When the halves of a press tool are parted, a ball cage must not slide off the end of its guide post. Design the piece that keeps it on. Each tool has four posts, so 80 are needed a year.

- The post is 38 mm in diameter and points down. Its end face is 35 mm across inside a chamfer and has a central M8 thread, 18 mm deep.
- The cage is a sleeve, 39 mm inside and 45 mm outside, and weighs 300 g. A light spring pushes it down with 6 N when the halves are parted. As they part, the piece catches the cage with its last 11 mm still in the bushing and draws it out. Sixteen of the cage's 4 mm steel balls are then still in the bore, each squeezed by 0.01 mm between post and bushing.
- With the tool closed, the post's end stands inside a bushing with a bore of 45.98 mm. The piece passes in and out of that bore and must not touch it.
- At the bottom of the stroke 24 mm are free below the post's end, for the piece and whatever holds it.
- Light grease; it comes off for service.

The outside diameter has to lie between the cage's 39 mm bore and the bushing's 45.98 mm. I take 44 mm. That leaves 1 mm a side in the bushing, and a 2 mm wide ring under the cage inside the washer's edge chamfer.

The standing load is only the 6 N spring and 3 N of cage. Drawing the cage out of the bushing adds more: a 4 mm ball squeezed by 0.01 mm presses with about 77 N, so 16 balls skidding in grease, with a friction of 0.1 on one side or both, hold back with about 120 to 250 N. Held only under the 13 mm screw head, the 6 mm washer then bends at about 15 MPa, and an M8 screw carries many times that load, so strength decides nothing. C45 bar, turned and drilled, is the simple choice.

A 9 mm hole takes one M8 screw into the post's end. At 6 mm thick, the washer lets a 20 mm screw reach 14 mm into the 18 mm thread. Washer and 8 mm screw head together take 14 of the 24 mm below the post. Both outer edges have 0.5 mm chamfers, so the washer finds its way into the bushing when the halves are joined, and can be fitted either way up.

The part in FreeCAD (millimetres):

```python
"""Cage washer."""

import FreeCAD as App
import Part
from FreeCAD import Vector

CLEAR = {8: 9, 10: 11, 12: 13.5}
EDGE = 1
WASHER_D, WASHER_T = 44, 6

washer = Part.makeCylinder(WASHER_D / 2, WASHER_T)
rims = [e for e in washer.Edges if isinstance(e.Curve, Part.Circle)]
washer = washer.makeChamfer(EDGE / 2, rims)

bore = Part.makeCylinder(CLEAR[8] / 2, WASHER_T + 2, Vector(0, 0, -1))
washer = washer.cut(bore)

result = washer
Part.show(result)
```
